The upper arm of a robot needs a straight, light, hollow member between two end pieces, stiff enough that picking up 10 kg at 1,350 mm from the shoulder axis lowers the load by no more than 0.5 mm through its own bending. Counted from the shoulder axis, the end pieces' shoulders lie at 134 and 570 mm and are 118 and 114 mm across, the second beside a band that is 118 mm across, and from each a round lap of 110.85 mm reaches 34.5 mm inward; these joints are never opened again. The peak bending moment is 433 N m, three 2.8 mm wires run through the middle, and 300 are needed a year.

Drawn 6061 tube comes straight, round and hollow, so I only saw, face and bore it. It is 436 mm long and 118 mm outside, flush with its neighbours.

Stiffness sets the wall. With 4 mm the second moment is 2.33 × 10⁶ mm⁴, and 98 N at the full reach lowers the load by 0.27 mm. An 80 × 3.5 mm tube would give 1.0 mm and fail.

Each mouth is bored to 111 mm for 35 mm. The joints stay closed for good, so I bond them: that leaves 0.15 mm of play for epoxy and 0.5 mm past the lap's tip, so the shoulder closes first. The wall there is still 3.5 mm, and the peak moment gives 433,000 × 59 / 2.07 × 10⁶ = 12 MPa.

It weighs about 1.65 kg. The outer edges are broken by only 0.2 mm, so the seams stay fine.

The part in CadQuery (millimetres):

```python
"""Upper arm tube. z = 0 is its end face 134 mm from the shoulder axis, and z runs along the arm, away from that axis."""

import cadquery as cq

UPPER_ARM = 647
BREAK = 0.3
SEAM_BREAK = 0.2  # of the turned edges along a seam or beside a band
C118_BAND = 9
J25_PORT = 68
UPPER_TUBE = 118
UPPER_WALL = 4
FLARE_END = 134
LAP = 35
LAP_BORE = 1
UPPER_TUBE_LENGTH = UPPER_ARM - J25_PORT - C118_BAND - FLARE_END

bore = UPPER_TUBE - 2 * UPPER_WALL
lap = bore + LAP_BORE

result = (
    cq.Workplane("XY")
    .circle(UPPER_TUBE / 2)
    .circle(bore / 2)
    .extrude(UPPER_TUBE_LENGTH)
    .faces("<Z").workplane().hole(lap, LAP)
    .faces(">Z").workplane().hole(lap, LAP)
    .faces("<Z or >Z").edges(cq.selectors.RadiusNthSelector(1)).chamfer(SEAM_BREAK)
    .faces("<Z or >Z").edges(cq.selectors.RadiusNthSelector(0)).chamfer(BREAK)
)
```
